Design the seat for the front electronics in a cargo robot's hull. It also has to stiffen the 4 mm aluminium floor under it, and to lead heat into that floor.

- Datum: the seat's middle; x across the hull, y along it.
- Hull sides: x = ±299 mm. A bulkhead stands at y = −76 mm, a battery runner at y = +90 mm.
- Motor controller, 1.0 kg, foot 140 x 140 mm, M4 at x = ±63, y = ±58; it cools through its foot.
- Router, 0.4 kg, M4 at x = 110 and 226, y = ±30.
- Four rubber mounts with M4 studs 10 mm long, at x = −244 and −132, y = ±56.
- All are fitted from above, with nothing reachable underneath.
- Bumps of 3 g.
- Needed: 100 a year.

The equipment weighs little, so stiffness and heat decide. A channel, open side down and welded on the floor, forms a closed box with it. That stiffens the floor across its whole width, and both legs lead heat down.

It is laser-cut from 4 mm 5052-H32 and folded twice, 598 mm long and 144 mm wide. That fits between bulkhead and runner. With a 5 mm inside radius the flat top is 126 mm wide, which just takes the controller's screws at ±58 mm. Their holes and the mounts' end only 3 and 5 mm from the bends, where folding would pull them out of round; 8 mm would be safe. So these eight are left out of the laser cutting, and are drilled 3.3 mm and tapped after folding.

All twelve holes are tapped M4, because no nut could be held underneath. Four millimetres gives nearly six turns.

The channel is 25 mm high. The mounts' studs come out 6 mm below the sheet, and 21 mm is free there.

The part in FreeCAD (millimetres):

```python
"""Front shelf."""

import FreeCAD as App
import Part
from FreeCAD import Vector

WALL, WALL_BEND = 4, 5  # hull sheet, and its inside bend radius
THICK = 6  # the hull's sides, which carry the axles
HULL_X = 305
INNER_X = HULL_X - THICK
SHELF_W = 144
SHELF_H = 25
CONTROLLER = (140, 140, 34, [(x, y) for x in (-63, 63) for y in (-58, 58)],
              {"phase a": (-40, -5, 22), "phase b": (40, -5, 22), "hall a": (-33, -38, 12), "hall b": (33, -38, 12), "brake a": (-47, -38, 12), "brake b": (47, -38, 12),
               "plus": (-20, 45, 18), "minus": (20, 45, 18), "bus in": (-45, 55, 12), "bus out": (45, 55, 12), "brake supply": (45, 28, 12), "chopper": (-45, 28, 14), "fan": (-40, -56, 9)})
ROUTER = (130, 90, 30, [(x, y) for x in (-58, 58) for y in (-30, 30)], {"supply": (-35, 30, 12), "autopilot": (-35, 0, 14), "camera": (-35, -30, 14), "antenna": (30, 30, 9)})
UNIT_X = 168
MOUNTS = [(x, y) for x in (-76, 36) for y in (-56, 56)]


def fixings(unit, x, y):
    """The fixing holes of a cased unit that stands at x, y."""
    return [(x + hole_x, y + hole_y) for hole_x, hole_y in unit[3]]


def rounded_block(half, top, radius):
    """Block over the shelf's whole length, with its two long top edges rounded."""
    block = Part.makeBox(2 * INNER_X, 2 * half, SHELF_H + top, Vector(-INNER_X, -half, -SHELF_H))
    edges = [e for e in block.Edges if e.Length > INNER_X and e.CenterOfMass.z > -SHELF_H / 2]
    return block.makeFillet(radius, edges)


FRONT_SHELF_HOLES = fixings(CONTROLLER, 0, 0) + fixings(ROUTER, UNIT_X, 0) + [(x - UNIT_X, y) for x, y in MOUNTS]

half = SHELF_W / 2
outer = rounded_block(half, 0, WALL_BEND + WALL)
inner = rounded_block(half - WALL, -WALL, WALL_BEND)
part = outer.cut(inner)

holes = [Part.makeCylinder(2, WALL + 2, Vector(x, y, -WALL - 1)) for x, y in FRONT_SHELF_HOLES]
result = part.cut(holes)
Part.show(result)
```
